Photoresist flows both ways between a pump head's side port and a 3/8 inch compression elbow, and this part joins the two at up to 4 bar, or 8.6 bar if the line is shut. Measured from the port's flat Ø15 seat, the port has a Ø10.9 bore 2 deep for an 8.5 x 1.5 O-ring, then M10 x 1 thread to 9 and a hole to 10.5; the elbow's centre lies 67.7 mm out, its tube socket ends 13.7 mm short of that centre, and its nut reaches back to 30.5 mm from it. The elbow and the valve standing on it weigh about 0.3 kg, solvents such as NMP are used for flushing, and 300 are needed a year.

One end must be a screwed plug and the other a tube that ferrules can grip, so I turn both from one 316L bar. That leaves no joint between them, and the steel stands the solvents.

The tube end is Ø9.525 and reaches 54 mm from the seat, to the bottom of the elbow's socket. A Ø6 bore runs right through. At the port, an 8.5 mm neck carries the O-ring, squeezed (1.5 − 1.2) / 1.5 = 20% in the bore, and the thread ends in a short plain tip.

The Ø13.5 collar stops on the port's seat, so the thread need not seal. Flats 11 across, starting 2 mm above the seat, take a spanner.

The neck is the weakest section: 3 N x 68 mm over 45 mm³ is 4.5 MPa.

CAD program (FreeCAD, mm):

```python
"""Long stub."""

import FreeCAD as App
import Part
from FreeCAD import Vector

PORT_THREAD = (10, 1)
TUBE_D = 9.525
PASSAGE = 6
PORT_SEAL = (8.5, 1.5)
PORT_MOUTH = 2
PORT_THREAD_L = 7.5
PORT_DEPTH = 10.5
STUB_D = 13.5
STUB_COLLAR = 2
STUB_SHOULDER = 8.5
STUB_FLATS = 11
LONG_STUB_L = 54


def profile(*corners):
    """Half section of a round piece, from its (radius, z) corners."""
    points = [Vector(r, 0, z) for r, z in corners]
    return Part.Face(Part.makePolygon(points + points[:1]))


def port_end():
    """Corners of the end that screws into a port, from the axis to the shoulder at z = 0."""
    r, root, tip = PORT_THREAD[0] / 2, PORT_SEAL[0] / 2, 0.5 - PORT_DEPTH
    return [(0, tip), (root, tip), (root, -PORT_THREAD_L), (r, r - root - PORT_THREAD_L), (r, -PORT_MOUTH), (root, -PORT_MOUTH), (root, 0)]


length = LONG_STUB_L

r, tube = STUB_D / 2, TUBE_D / 2
section = profile(*port_end(), (r, 0), (r, STUB_SHOULDER - 0.6), (r - 0.6, STUB_SHOULDER), (tube, STUB_SHOULDER),
                  (tube, length - 0.4), (tube - 0.4, length), (0, length))
part = section.revolve(Vector(0, 0, 0), Vector(0, 0, 1), 360)
part = part.cut(Part.makeCylinder(PASSAGE / 2, length + PORT_DEPTH + 1, Vector(0, 0, -PORT_DEPTH - 0.5)))
for y in (-STUB_FLATS / 2 - 4, STUB_FLATS / 2):
    part = part.cut(Part.makeBox(STUB_D, 4, STUB_SHOULDER, Vector(-r, y, STUB_COLLAR)))

result = part.removeSplitter()
Part.show(result)
```
